Behind the grille of a plug-in fan module we need one part that backs up the handle's screws, keeps a latch slide in place and guides the module's front in its bay. Origin: front face centre; x right, y inward, z up; mm.

The grille's back is y 0.8, the fan's front y 15. Two 2.9 screws pass forward at x 35.8, z ±10. The slide's back is y 3.8; its flanges, insides z ±10.5, reach y 6.4 and, at full stroke, x 28.2; its plate then reaches x 31.2. A spring seat stands at x 3 to 3.8, z ±2, back to y 6.2.

The housing's side walls have insides at x ±39.2. The left has a window 10.4 high, y 6.8 to 11.6; the right ends at y 12. The bay is 82.7 wide. The handle takes 100 N either way at x 23. Keep the airway open; air is at 60 °C, UL 94 V-0.

Stiffness in little depth and an open airway point to a narrow ladder, moulded in PBT-GF30 V0. Two rails 2.2 thick run the full width at z ±5.8, between the spring seat and the slide's flanges. They start at y 4.2, which leaves 0.4 behind the slide, and are 9.5 deep, because depth resists the handle's push and pull best.

At the right a plate joins them, and two bosses 5.8 square reach forward to the grille, so the screws clamp steel, not air. This head begins at x 30, clear of the slide's flanges at full stroke.

The ends are skids at x ±41.1, 0.25 from the bay's walls, with ramps at the rear that lead in. The left one passes through the housing's window, so that wall shares the handle's load. To get it there the part is swung in left end first, and its left rear corner is cut back for that. Everything draws along y, with the parting stepped at the skids. Only the front half of the mould can form the end faces in front of the skids, so these widen toward the skids by 0.5°, from x ±38.7 at y 4.2. If they narrowed toward the rear as the rails do, they would be undercut by 0.07 at the right and 0.02 at the left. At their widest, x 38.77, they are still 0.43 clear of the housing's wall.

The model, in FreeCAD:

```python
"""Retainer. The handle's screws clamp the grille under its two bosses; its rails keep the slide in. Its ends are the front skids.
The left one passes through the housing's wall, so that both walls take the handle's push and pull."""

from math import radians, sqrt, tan

import FreeCAD as App
import Part
from FreeCAD import Vector

THIN = 0.8
BEND_R = 0.5
THIN_BEND = THIN + BEND_R
SLIP = 0.3
SKID_X, SKID_H = 41.1, 10
LEFT_SKID, RIGHT_SKID = (7, 8.7, 11.5), (12.2, 12.5, 14.7)  # the front pair: where each begins, where its ramp begins, and its end
FAN_FRONT = 15
WIDTH = 80
HANDLE_OUT = 22
HANDLE_RIGHT = 39.6
POST_W = 7
RETURN_T = 4
DRAFT = 0.7
POST_LEFT = HANDLE_RIGHT - POST_W
LUG_X = 35.8
SCREW_Z = 10
SCREW_HOLE = 3.2
RIB_T, RAIL_Y, RAIL_Z, RAIL_DEPTH, BOSS = 2.2, 4.2, 5.8, 9.5, 5.8  # the retainer
STROKE = 3.2
BUTTON_WALL = 1.2
BUTTON_OUT = HANDLE_OUT - RETURN_T - SLIP
BUTTON_R = 1.7
PRONG_X = POST_LEFT - (BUTTON_OUT - BUTTON_R) * tan(radians(DRAFT)) - STROKE - BUTTON_WALL  # the slide's right end at rest; at full stroke its release button meets the handle
HANDLE_SCREWS = [(LUG_X, -SCREW_Z), (LUG_X, SCREW_Z)]


def outline(points, y, inset):
    """A right-angled outline at depth y, inset after its corners are rounded; its x and z run counterclockwise."""
    corners = [Vector(x, y, z) for x, z in points]
    arcs = []
    for i, corner in enumerate(corners):
        back = (corners[i - 1] - corner).normalize()
        ahead = (corners[(i + 1) % len(corners)] - corner).normalize()
        centre = corner + (back + ahead) * 0.5
        radius = 0.5 - inset * back.cross(ahead).y  # an inner corner's radius grows with the inset
        arcs.append((centre - ahead * radius, centre - (back + ahead) * (radius / sqrt(2)), centre - back * radius))
    edges = []
    for i, arc in enumerate(arcs):
        edges.append(Part.LineSegment(arcs[i - 1][2], arc[0]).toShape())
        edges.append(Part.Arc(*arc).toShape())
    return Part.Wire(edges)


def drafted(points, y, amount, taper=0.5):
    """A drafted solid on the given x and z, drawn at depth y; a positive amount points out of the bay."""
    inset = abs(amount) * tan(radians(taper))
    return Part.makeLoft([outline(points, y, 0), outline(points, y - amount, inset)], True, True)


def block(left, right, span, y, amount, taper=0.5):
    """A drafted block with rounded corners, from left to right, drawn at depth y."""
    z = span / 2
    return drafted([(left, -z), (right, -z), (right, z), (left, z)], y, amount, taper)


def wedge(points, reach):
    """A prism on the given x and y, reaching both ways along z."""
    corners = [Vector(x, y, -reach) for x, y in points]
    return Part.Face(Part.makePolygon(corners + corners[:1])).extrude(Vector(0, 0, 2 * reach))


rim, head, height = WIDTH / 2 - THIN_BEND, PRONG_X + 2, 2 * SCREW_Z + BOSS

# the ribs: a frame with a cross rib at the head, and two windows
side, top = RAIL_Z + RIB_T / 2, height / 2
ribs = [
    (-rim, -side),
    (head, -side),
    (head, -top),
    (head + RIB_T, -top),
    (head + RIB_T, -side),
    (rim, -side),
    (rim, side),
    (head + RIB_T, side),
    (head + RIB_T, top),
    (head, top),
    (head, side),
    (-rim, side),
]
retainer = drafted(ribs, RAIL_Y, -RAIL_DEPTH)
for left, right in ((RIB_T - rim, head), (head + RIB_T, rim - RIB_T)):
    retainer = retainer.cut(block(left, right, 2 * RAIL_Z - RIB_T, RAIL_Y, -RAIL_DEPTH, taper=-0.5))

# the feet: two bosses joined by a bar on the right, and a bar on the left
boss_left, boss_low = LUG_X - BOSS / 2, SCREW_Z - BOSS / 2
feet = [
    (boss_left, -top),
    (rim, -top),
    (rim, top),
    (boss_left, top),
    (boss_left, boss_low),
    (rim - RIB_T, boss_low),
    (rim - RIB_T, -boss_low),
    (boss_left, -boss_low),
]
retainer = retainer.fuse(drafted(feet, RAIL_Y, RAIL_Y - THIN))
retainer = retainer.fuse(block(-rim, RIB_T - rim, 2 * RAIL_Z, RAIL_Y, RAIL_Y - THIN))

# the plate under the bosses
retainer = retainer.fuse(block(head, rim, height, RAIL_Y, -RIB_T))

# the skids
root = rim - RIB_T + 0.3
for way, (start, land, end) in ((-1, LEFT_SKID), (1, RIGHT_SKID)):
    left, right = sorted((way * root, way * SKID_X))
    retainer = retainer.fuse(block(left, right, SKID_H, start, start - end))
    retainer = retainer.cut(wedge([(way * SKID_X, land), (way * SKID_X, end), (way * WIDTH / 2, end)], SKID_H))
    # in front of the skid the end face widens toward it, because the front half of the mould forms it
    wide = rim + (start - RAIL_Y) * tan(radians(0.5))
    end_face = wedge([(way * (rim - 1), RAIL_Y), (way * rim, RAIL_Y), (way * wide, start), (way * (rim - 1), start)], SKID_H)
    retainer = retainer.fuse(end_face.common(block(left, right, SKID_H, start, start - RAIL_Y, taper=-0.5)))

# room to swing it in about the left skid
retainer = retainer.cut(wedge([(-rim, LEFT_SKID[2]), (1 - rim, FAN_FRONT), (-rim, FAN_FRONT)], height))

for x, z in HANDLE_SCREWS:
    retainer = retainer.cut(
        Part.makeCylinder(SCREW_HOLE / 2, RAIL_Y + RIB_T - THIN, Vector(x, THIN, z), Vector(0, 1, 0))
    )

result = retainer.removeSplitter()
Part.show(result)
```
